Two of these hold a 3U battery case in a 19 inch rack; rails carry its weight.

Datum: x from the case's centreline, y from its rear face, z from mid-height.

1. The case's side is at x 216, with M4 threads at y 592 and 616, z ±20.
2. The rack post's face is at y 649.5. M6 holes are at x 232.55, z ±28.575 and ±44.45. Overall rack width is 482.6 mm.
3. Height within 132.5 mm. Behind the post face nothing, screw heads included, may pass x 225.
4. When a stuck battery is pulled, one ear may take 170 N forward.
5. One part must serve both sides.
6. 8,000 a year; visible, indoors.

An angle does the job: one leg on the case, one on the post. At 8,000 a year it is blanked and pierced in a compound die, folded, tumbled and powder coated.

With 2.5 mm DC01 and a height of 130.5 mm, the pull bends the corner with 170 N x 15.3 mm = 2,600 N·mm, or about 19 MPa. That is far below yield, so the ear is strong enough. Stiffness takes a sum of its own: with I = 130.5 x 2.5³ / 12 = 170 mm⁴, E = 210,000 MPa and the case leg clamped at its front screws, 35 mm behind the post leg, the pull moves the case forward by about 0.04 mm. So the ear is stiff as well.

The post holes become slots 10 mm wide and 7 mm high, which take up differences in post spacing. They start about 6.5 mm beyond the bend, so folding does not distort them. Holes of 5 mm for the M4 screws give some play to the case. All holes are symmetrical about mid-height, so a half turn makes the other hand. Free corners are rounded to 2.5 mm.

The model, in OpenSCAD:

```openscad
// Rack ear.

$fn = 96;
eps = 0.01;

WIDTH = 432;

RACK_W = 482.6;
RACK_HOLES = 465.1;
RACK_Z = [-44.45, -28.575, 28.575, 44.45];
RACK_SLOT = [10, 7];

EAR_T = 2.5;
EAR_H = 130.5;
EAR_Y = [580, 652];
EAR_HOLE = 5;
EAR_SCREWS = [for (y = [592, 616], z = [-20, 20]) [y, z]];
EAR_R = 2.5;  // corner radius

web = WIDTH / 2;
face = EAR_Y[1];

function arc(c, r, from, to, n = $fn / 4) =
    [for (i = [0 : n])
        let (a = from + (to - from) * i / n)
        c + r * [cos(a), sin(a)]];

// What a fillet removes from a corner, seen from the centre of its arc
module corner_waste(r) {
    difference() {
        square(r + eps);
        circle(r);
    }
}

module slot(length, d) {
    hull()
        for (x = [-1, 1] * (length - d) / 2)
            translate([x, 0]) circle(d = d);
}

// Folded sheet, with an inner bend radius of EAR_T
module ear() {
    bend = [web + 2 * EAR_T, face - 2 * EAR_T];

    difference() {
        translate([0, 0, -EAR_H / 2])
            linear_extrude(EAR_H)
                polygon(concat(
                    [[web, EAR_Y[0]]],
                    arc(bend, 2 * EAR_T, 180, 90),
                    [[RACK_W / 2, face], [RACK_W / 2, face - EAR_T]],
                    arc(bend, EAR_T, 90, 180),
                    [[web + EAR_T, EAR_Y[0]]]
                ));

        for (m = [0, 1]) mirror([0, 0, m]) {
            translate([RACK_W / 2 - EAR_R, face + eps, EAR_H / 2 - EAR_R])
                rotate([90, 0, 0])
                    linear_extrude(EAR_T + 2 * eps) corner_waste(EAR_R);

            translate([web + EAR_T + eps, EAR_Y[0] + EAR_R, EAR_H / 2 - EAR_R])
                rotate([90, 0, -90])
                    linear_extrude(EAR_T + 2 * eps) corner_waste(EAR_R);
        }
    }
}

module screw_holes() {
    for (p = EAR_SCREWS)
        translate([web - eps, p[0], p[1]])
            rotate([0, 90, 0])
                cylinder(d = EAR_HOLE, h = EAR_T + 2 * eps);
}

module rack_slots() {
    for (z = RACK_Z)
        translate([RACK_HOLES / 2, face + eps, z])
            rotate([90, 0, 0])
                linear_extrude(EAR_T + 2 * eps)
                    slot(RACK_SLOT[0], RACK_SLOT[1]);  // M6 rack screws
}

difference() {
    ear();
    screw_holes();
    rack_slots();
}
```
